- One of four legs under a spraying drone. It leans sideways, 21° from vertical.
- Distances run down the leg from the frame plate's underside, mm.
- Top: a blind socket, bore 20.2, from 18 to 50, with an M4 cross bolt at 36 in the plane of the lean.
- Foot: a fitting for 20 mm diameter, with an M4 cross bolt at 479, fore and aft. The leg may reach 490.
- Clamps for 20 mm diameter grip it at 184 and 455. The upper one hangs 60 N of tank and battery on it; the lower one ties it to the leg opposite, so that the feet can't spread.
- Hard landing while drifting: 250 N upward and 125 N fore and aft at the floor, 480 below the plate.
- Chemicals, mud, daily washing. Weight matters.
- 400 a year.

Drifting decides it, not the weight. The socket's mouth is 433 mm above the floor, or 464 mm along the leaning leg, so 125 N bends the leg there with 58 N·m if the foot gives no help. A 20 mm tube with a 1 mm wall has a section modulus of 270 mm³ and sees 215 MPa. The tie to the opposite leg keeps the lean from bending it much, so the upward 250 N adds little. In 6061 that would be nearly four fifths of yield; 7075-T6 has more than twice the strength needed, and the leg still weighs only about 80 g.

The rest is a saw cut and two drilled holes. It is 472 mm long, to bear on the socket's floor and fill the foot fitting. The upper hole lies in the plane of the lean, so it sits at the tube's sides, where fore-and-aft bending hardly stresses it. Both holes are 4.5 mm for M4. The tube is anodised against chemicals.

CAD program (CadQuery, mm):

```python
"""Leg. z runs up its axis from the lower end, which lies 490 down from the frame plate; x lies in the plane of the lean."""

import cadquery as cq

CLEAR = {3: 3.4, 4: 4.5, 5: 5.5}  # clearance holes, ISO 273 medium
LEG_D = 20
LEG_WALL = 1
LEG_START = 18
LEG_END = 490
SOCKET_BOLT_S = 36
TEE_BOLT_S = 479
LEG_HOLES = [(LEG_END - SOCKET_BOLT_S, CLEAR[4], "YZ", True), (LEG_END - TEE_BOLT_S, CLEAR[4], "XZ", True)]
d = LEG_D
wall = LEG_WALL
length = LEG_END - LEG_START
holes = LEG_HOLES

part = cq.Workplane("XY").circle(d / 2).circle(d / 2 - wall).extrude(length)
for station, hole_d, plane, both in holes:
    part = part.cut(
        cq.Workplane(plane, origin=(0, 0, station)).circle(hole_d / 2).extrude(d, both=both)
    )

result = part
```
